A bait boat hangs by its deck's skirt between the two top rails of a bank stand. Near the stern, something on each rail must cushion the skirt, keep the hull central and save the paint. The rail is a 15 mm painted tube. Seen from its axis, the skirt's 2.5 mm rim comes down 6 to 9 mm outboard and about 12 up; the hull's side passes 4 mm inboard of the tube. The loaded boat puts about 31 N on each place. Mud, rain and sun; two a stand, 60 a year.

Closed-cell foam is soft enough to centre the hull without marking it, and takes up no water. It is 6 mm thick: the gap beside the hull is 4, so both pads are squeezed by about 2 and hold the boat in the middle.

The pad is 106 long, which spreads the skirt's thin rim over more foam. It wraps 250° of the tube, from just below its inboard side, over the top and down the outboard side. That covers both places of contact and grips the tube while the glue sets. The open part faces down and inward, away from the load.

It is cut as a flat strip and shaped warm round a tube, so it needs no mould. The inboard contact lies close to the pad's edge, so that edge must be glued well.

CAD program (CadQuery, mm):

```python
"""Aft pad. The rail's axis runs along y through x = 0.4, z = -7.5, not through the origin.
The open part faces up and toward -x here; on the stand the pad is turned about that axis until it faces down and inward."""

import math
import cadquery as cq


def sin(a):
    return math.sin(math.radians(a))


def cos(a):
    return math.cos(math.radians(a))


pipe_d = 15
aft_pad_l = 106
aft_pad_t = 6
aft_pad_wrap = 250
pad_lead = 0.4

inner_r = pipe_d / 2
outer_r = inner_r + aft_pad_t


def wrap_point(r, a):
    """The point at radius r about the rail's axis, a degrees round from the top toward +x."""
    return (pad_lead + r * sin(a), -inner_r + r * cos(a))


result = (
    cq.Workplane("XZ")
    .moveTo(0, 0)
    .lineTo(pad_lead, 0)
    .threePointArc(wrap_point(inner_r, aft_pad_wrap / 2), wrap_point(inner_r, aft_pad_wrap))
    .lineTo(*wrap_point(outer_r, aft_pad_wrap))
    .threePointArc(wrap_point(outer_r, aft_pad_wrap / 2), (pad_lead, aft_pad_t))
    .lineTo(0, aft_pad_t)
    .close()
    .extrude(aft_pad_l / 2, both=True)
)
```
